A grease filter has three perforated sheets, and air must turn between them so that grease strikes metal. This is the middle sheet. Positions are from the filter's centre, x across, y front to rear.

- Outer sheets: aluminium, 317 x 238.2 x 0.6 mm, 2.4 mm apart face to face. Diamond holes, 3.5 mm in x by 7 mm in y, in staggered rows 5 mm apart, 5 mm pitch.
- In the columns at x = 1.25 mm and every 5 mm from there, the lower sheet's holes are centred at y = 3.3 mm and the upper's at 6.7 mm, repeating every 10 mm.
- Keep the three sheets evenly apart.
- The frame grips the pack's front and rear edges and supports its sides, all outside a 298 x 221 mm opening.
- A latch passes through 40 x 59 mm, centred at x 125.5; its case, 68 mm wide in y, presses on the pack there. Its plate, under the pack, covers 48 x 88 mm, centred at x 128.
- Washed in hot water and detergent.
- 30,000 a year.

The outer holes sit at 3.3 and 6.7 mm in a 10 mm repeat, so the free third is at zero. The core's holes go there, with the same diamond and pitch, and very little of the field stays open straight through.

It is punched from the same 0.6 mm aluminium 3003-H14 as its neighbours, which avoids galvanic corrosion in the wash. The strands between holes are 1.3 mm wide, over twice the thickness, so they survive punching. No holes are made behind the latch.

Of the 2.4 mm between the outer sheets, 0.6 mm is the core, leaving 0.9 mm a side. Forty-six pressed pips of that height, pointing up and down in turn, keep the gaps at the edges without separate spacers. They stand over the frame's rim and along the latch case's edge, and leave the air field clear.

Those alone would not hold the middle. Between the front and rear pips the sheets span 233 mm, and a bow of 0.9 mm, 0.4% of that, shuts a gap; punched sheet can't be counted on to lie flatter. So eighteen more pips of the same size take the place of the holes at x = -73.75, 1.25 and 76.25 mm, at y = -60, -50, 0, 10, 50 and 60 mm in each column, up and down in turn. The widest patch without a pip towards either outer sheet is then 96 mm across, and over that the same curve bows 0.15 mm, a sixth of the gap. Pips push but can't pull, so the outer sheets are laid with any bow towards the core.

Each of these pips has 1 mm of metal round its foot. Its 2 mm crown meets the tip of a hole in the outer sheet, but four fifths of it bears on metal, so it can't drop in. The eighteen cost under 1% of the holes.

The model, in build123d:

```python
"""Mesh core."""

from build123d import *

THIN = 0.6
WALL = 2  # of the latch's case
FILTER_W = 320
FILTER_D = 243
MESH_PITCH, MESH_TILE, MESH_TILES = 5, (10, 4), (6, 11)
DIAMOND = [(-1.75, 0), (0, -3.5), (1.75, 0), (0, 3.5)]
CORE_SHIFT = -MESH_PITCH / 2
MESH_GAP, PIP_D = 0.9, 2  # pips on the middle layer hold the three apart
FIELD_X, FIELD_Y = (-73.75, 1.25, 76.25), (-60, -50, 0, 10, 50, 60)  # where a pip takes the place of a hole
MESH_TOP = 4 * THIN + 2 * MESH_GAP
MESH_W, MESH_D = FILTER_W - 3, FILTER_D - MESH_TOP - THIN
LATCH_X0 = 104
LATCH_W = 88
SLIDER_X1 = 145
CASE_W = 68
WINDOW_X, WINDOW_L, WINDOW_W = (LATCH_X0 + WALL + SLIDER_X1) / 2, SLIDER_X1 - LATCH_X0 - WALL + 1, CASE_W - 9  # in the mesh


def mesh_tiles(shift):
    """Middles of the groups of holes; none lie behind the latch."""
    (nx, ny), (w, h) = MESH_TILES, (n * MESH_PITCH for n in MESH_TILE)
    tiles = [((i - (nx - 1) / 2) * w - MESH_PITCH / 4, (j - (ny - 1) / 2) * h) for j in range(ny) for i in range(nx)]
    return [(x, y + shift) for x, y in tiles if x < LATCH_X0 or abs(y) > LATCH_W / 2]


def perforated(shift):
    nx, ny = MESH_TILE
    tile = [Vector(i - (nx - 1) / 2 + j % 2 / 2, j - (ny - 1) / 2) * MESH_PITCH for j in range(ny) for i in range(nx)]
    places = [p + middle for middle in mesh_tiles(shift) for p in tile]
    holes = [Wire.make_polygon([p + corner for corner in DIAMOND]) for p in places if p.X not in FIELD_X or p.Y not in FIELD_Y]
    window = Pos(WINDOW_X, 0) * Wire.make_rect(WINDOW_L, WINDOW_W)
    return Solid.extrude(Face(Wire.make_rect(MESH_W, MESH_D), [window, *holes]), (0, 0, THIN))


def mesh_pips():
    """Round the margin, beside the latch and in the field, facing up (1) and down (-1) in turn."""
    rows = [row for s in (-1, 1) for row in ([(25 * k, s * (MESH_D / 2 - 2.8)) for k in range(-6, 7)], [(s * (MESH_W / 2 - 4), 30 * k) for k in range(-3, 4)],
                                             [(WINDOW_X + 18 * k, s * CASE_W / 2) for k in (-1, 0, 1)])]
    rows += [[(x, y) for y in FIELD_Y] for x in FIELD_X]
    return [(x, y, (-1) ** k) for row in rows for k, (x, y) in enumerate(row)]


pip = Solid.make_cone(PIP_D / 2 + MESH_GAP, PIP_D / 2, MESH_GAP)
places = [Pos(x, y, THIN / 2) * Rot(90 - 90 * way, 0, 0) for x, y, way in mesh_pips()]

result = perforated(CORE_SHIFT) + [at * Pos(0, 0, THIN / 2) * pip for at in places] - [at * Pos(0, 0, -THIN / 2) * pip for at in places]
```
